Dust and splashes (IP54) must stay out of a robot joint where a plastic cap meets a cast housing. The housing is a barrel 116 mm across, cut off at a 17° slant, so its rim is an oval. The rim's wall is 2.0 mm wide at its highest point and 2.8 mm at its lowest. Screwed down, the cap stops with its inner face 1.35 mm from the rim, and its skirt surrounds the barrel with at least 0.25 mm of play. Design the seal for that gap. The cap comes off for service and is held by only four M3 screws, so the seal must be soft. Quantity: 18,000 a year.

A slanted cut through a round barrel gives an ellipse, so a circular ring would not follow the rim. The outer edge is 116 mm by 116/cos 17° = 121.3 mm, level with the barrel and inside the skirt.

I use soft closed-cell foam 2 mm thick; open cells, squeezed by only a third, would still let water through. The gap squeezes it to 1.35 mm, about a third, which takes up unevenness in the casting and the moulded cap without loading four small screws much. The band is 2.6 mm wide at the sides and 2.7 mm at the ends of the long axis. That covers nearly all of the rim and overhangs inwards by some 0.6 mm where the wall is thinnest.

It is flat, with no holes, so a steel-rule die cuts it from sheet in one stroke.

The model, in CadQuery:

```python
"""Large gasket."""

import math
import cadquery as cq

GASKET_T = 2


class Size:
    """One size of joint. Its frame: origin where the axes cross, z toward the cap, x toward the side port."""

    def __init__(s, r, rim_slope):
        s.r = r
        s.rim_slope = rim_slope


LARGE = Size(r=58, rim_slope=17)


def gasket_ovals(s):
    """Half axes of the gasket's outer and inner edge."""
    return [(r / math.cos(math.radians(s.rim_slope)), r) for r in (s.r, s.r - 2.6)]


s = LARGE

outer, inner = gasket_ovals(s)
ring = cq.Workplane("XY").ellipse(*outer).ellipse(*inner).extrude(GASKET_T)

result = ring
```
